In the heated wax bay of a tissue processor, a throwaway tray slides out forwards on two rails, and one of these parts on each side wall keeps it from wandering sideways. Measured inwards from the wall, up from the rails and back from the bay's front, the tray's rim starts 13.25 mm in and lies 103 to 105 mm up, while its floor has only 4.3 mm of flat resting on each rail. A flap's stay plate swings past within 2.5 mm of the wall and up to 113 mm high, its stop stud, 11 mm across, stands 10 mm out of the wall at 16 mm back and 97 mm up, and the wall ends at 122 mm; the bay reaches 65 C, and 800 are needed a year.

Without a guide the tray could shift 13 mm, far more than the 4.3 mm of flat floor on each rail, and one side could drop. The guide must hold the rim close, yet leave the wall free for the flap's stay plate.

An angle folded from 1.5 mm stainless bridges over that plate. Its top leg, welded to the wall, reaches 11 mm in with its underside 120.5 mm above the rails, 7.5 mm over the plate's highest point. The other leg hangs down 24 mm, to 5 mm below the rim. Its face is 2.25 mm from the rim, so even with the tray pushed to one side about 2 mm of flat floor stays on the far rail.

The guide is 250 mm long and starts 27 mm behind the bay's front, which clears the stop stud by some 5 mm. Stainless needs no paint, which the tray would scrape off. The part is symmetrical end for end, so one shape serves both walls.

CAD program (OpenSCAD, mm):

```openscad
// Tray guide. x runs back from its mid-length, 152 mm behind the bay's front,
// y inwards from the wall, and z up from its top face, 122 mm above the rails.

$fn = 96;

THIN = 1.5;
LENGTH = 250;
WIDTH = 11;
HEIGHT = 24;
eps = 0.01;

// The area from corner a up to corner b, with b rounded by r.
module rounded(a, b, r) {
    hull() {
        polygon([[a[0], b[1]], a, [b[0], a[1]]]);
        translate([b[0] - r, b[1] - r]) circle(r);
    }
}

// Sheet folded along its top edge, with inside radius THIN.
module profile() {
    difference() {
        rounded([0, -HEIGHT], [WIDTH, 0], 2 * THIN);
        rounded([-eps, -HEIGHT - eps], [WIDTH - THIN, -THIN], THIN);
    }
}

rotate([90, 0, 90])
    linear_extrude(height = LENGTH, center = true)
        profile();
```
